Two upright walls, one design, carry the shoulder reducers of a painting robot's turret: 100 a year. Datum: reducer axis, y up, inner face z = 0.

- Reducer: 150 spigot, 185 flange seated at z = 18, eight M8 on 168, first at 22.5°. Torque 840 N m.
- The edge meets a skin drawn taut round radii 168 at (0, 0), 192 at (±100, −264) and 87 at (±205, −385). The deck is at y −460 and ends at x ±205.
- An 80 mm square motor passes through at (148, −278), turned 28°; its plate has M8 at ±62 × ±30. Its sockets stand 9 mm out on its −x side, and it slides 3 mm each way along its own y to tension the belt.
- Cylinder, belt and cables need x −230 to 55, y −395 to −225, and x −110 to 55 down to the deck. Near its anchor the cylinder needs more: it is 113 square from 41 mm off the anchor, or 96 from 36 mm on the other wall, and swings up to 11° either side of the line to the reducer axis.
- A floor is welded between the walls at y −218 to −208. Above it the walls close the purged turret, so no hole there may stay open.
- A 35 mm anchor boss at (−185, −437) pulls 3.6 kN. Stops 140 mm from the axis take 31 kN.
- 6 mm setting pins enter from inside at (−35, −130) and (−135, 0).
- M16 hoist rings at (±66, 114); four lift about 900 kg.

The reducer's face must stay true in a wall that also takes 31 kN at its stops. I choose 20 mm S235 plate, laser-cut to the skin's inner line and welded in. Its foot is straight, so beyond the deck's ends a gap of up to 12 mm, 44 mm long, stays open to the skin at each lower corner, and the weld stops there. The reducer's seat is milled only after stress relief, because welding would tilt it.

That seat is 187 across and 2 deep, which leaves 18 mm for the M8 threads. At 840 N m each of the eight screws carries 840 / 0.084 / 8 = 1.25 kN. The 150 bore has a lead-in on the seat side.

One large opening passes cylinder, belt and cables. Its lower corner curves round the anchor point, so the boss keeps solid plate that runs down to the deck. A 96 × 92 window, turned 28° and set 3 mm toward the sockets, clears them by 2 mm and the sliding motor by 3 mm.

The setting-pin holes are blind, 10 deep. Both patterns are in every cheek, so one piece serves either side. The M16 threads use the full 20 mm and are plugged whenever the rings are out.

The part in build123d (millimetres):

```python
"""Cheek."""

from math import acos, atan2, cos, degrees, radians, sin
from build123d import *

SNUG = 0.02
LEAD_IN = 0.5
ZERO_PIN = 6 + SNUG  # a 6 mm pin through two such holes sets a main axis to zero


def polar(r, angle):
    return r * cos(radians(angle)), r * sin(radians(angle))


def circle_of(d, count, start=0):
    return [polar(d / 2, start + 360 * k / count) for k in range(count)]


def corners(x, y):
    return [(x, y), (-x, y), (-x, -y), (x, -y)]


def shifted(points, x, y, turn=0):
    c, s = polar(1, turn)
    return [(x + u * c - v * s, y + u * s + v * c) for u, v in points]


SMALL = dict(pilot=70, output=120, spigot=150, flange=185, seat=23, back=47, case=85, hub=75, end=96, bore=49,
             output_bolts=circle_of(95, 6), case_bolts=circle_of(168, 8, 22.5), hub_bolts=circle_of(62, 4))
J2_CENTRES = 314.6
MOTOR_SLANT = 28
MOTOR_AT = polar(J2_CENTRES, MOTOR_SLANT - 90)
PLATE_BOLTS = corners(62, 30)
PEAR = [(0, 0, 176), (-100, -264, 200), (-205, -385, 95), (205, -385, 95), (100, -264, 200)]
DECK = -480
DECK_T = 20
SHELL_T = 8
CHEEK_T = 20
SLOT_FLOOR = -208
CHEEK_SINK = 2
LIFTING_POINTS = [(-66, 114), (66, 114)]  # plugged; four M16 swivel hoist rings of 1500 kg go here, inside the cheeks, and lift the whole machine
ANCHOR = (-185, -437)  # middle of the boss that the cylinder pulls on
ANCHOR_WAY = degrees(atan2(ANCHOR[1], ANCHOR[0]))
LEVER_ZERO, CRANK_ZERO = polar(135, ANCHOR_WAY + 8), 135  # with the upper arm upright, and the forearm level
HERE = Location()


def wrapped(circles, grow=0):
    """The outline drawn taut round circles (x, y, r), anticlockwise; a negative r makes a hollow."""
    rounds = [(Vector(x, y), r + grow) for x, y, r in circles]
    lines = []
    for (p, r), (q, s) in zip(rounds, rounds[1:] + rounds[:1]):
        way = atan2((q - p).Y, (q - p).X) - acos((r - s) / (q - p).length)
        lines.append((p + Vector(cos(way), sin(way)) * r, q + Vector(cos(way), sin(way)) * s))
    edges = []
    for (a, b), (c, _) in zip(lines, lines[1:] + lines[:1]):
        edges += [Edge.make_line(a, b), Edge.make_tangent_arc(b, b - a, c)]
    return Face(Wire(edges))


def outline(points):
    return Face(Wire.make_polygon(points))


def half_section(profile, edge=0):
    """The face that is revolved; its square outside corners are chamfered by edge."""
    points = [Vector(d / 2, 0, z) for d, z in profile]
    hand = sum(a.cross(b).Y for a, b in zip(points, points[1:] + points[:1]))
    out = []
    for a, b, c in zip(points[-1:] + points, points, points[1:] + points[:1]):
        u, v = b - a, c - b
        if edge and b.X > 0 and abs(u.dot(v)) < 1e-6 and u.cross(v).Y * hand > 0 and min(u.length, v.length) > 2.5 * edge:
            out += [b - u.normalized() * edge, b + v.normalized() * edge]
        else:
            out.append(b)
    return outline(out)


def rounds(points, d, z0, z1, on=HERE, mode=Mode.ADD):
    with Locations([on * Pos(x, y, (z0 + z1) / 2) for x, y in points]):
        Cylinder(d / 2, abs(z1 - z0), mode=mode)


def holes(points, d, z0, z1, on=HERE):
    rounds(points, d, z0, z1, on, Mode.SUBTRACT)


CENTRE = [(0, 0)]


def bored(points, profile, face, way, on):
    tool = Solid.revolve(half_section([(d, face + way * z) for d, z in profile]), 360, Axis.Z)
    add([on * Pos(x, y) * tool for x, y in points], mode=Mode.SUBTRACT)


def blind(points, d, face, to, on=HERE):
    """Reamed holes that end in the drill's point."""
    bored(points, [(0, 0), (d, 0), (d, abs(to - face)), (0, abs(to - face) + 0.3 * d)], face, 1 if to > face else -1, on)


def fitted(at, d, face, to, on=HERE):
    """A bored fit with its lead-in."""
    bored([at], [(0, 0), (d + 2 * LEAD_IN, 0), (d, LEAD_IN), (d, abs(to - face)), (0, abs(to - face))], face, 1 if to > face else -1, on)


floor, top = DECK + DECK_T, SLOT_FLOOR - 25
with BuildPart() as p:
    with BuildSketch():
        add(wrapped(PEAR, -SHELL_T))
        with Locations((0, floor - 20)):
            Rectangle(700, 40, mode=Mode.SUBTRACT)
        # one opening for the balancer, the J1 belt and the cables, and one for the motor
        add(wrapped([(48, floor - 20, 12), (48, top, 12), (-228, top, 12), (-260, -385, 12), (-175, -435, -20), (-130, floor - 20, 12)]), mode=Mode.SUBTRACT)
        with Locations(Pos(*MOTOR_AT) * Rot(0, 0, MOTOR_SLANT) * Pos(-3, 0)):
            RectangleRounded(96, 92, 10, mode=Mode.SUBTRACT)
    extrude(amount=CHEEK_T)
    holes(CENTRE, SMALL["flange"] + 2, CHEEK_T - CHEEK_SINK, CHEEK_T)
    fitted((0, 0), SMALL["spigot"], CHEEK_T - CHEEK_SINK, 0)
    holes(SMALL["case_bolts"] + shifted(PLATE_BOLTS, *MOTOR_AT, MOTOR_SLANT), 8, 0, CHEEK_T)
    blind([LEVER_ZERO, (-CRANK_ZERO, 0)], ZERO_PIN, 0, 10)
    holes(LIFTING_POINTS, 16, 0, CHEEK_T)

result = p.part
```
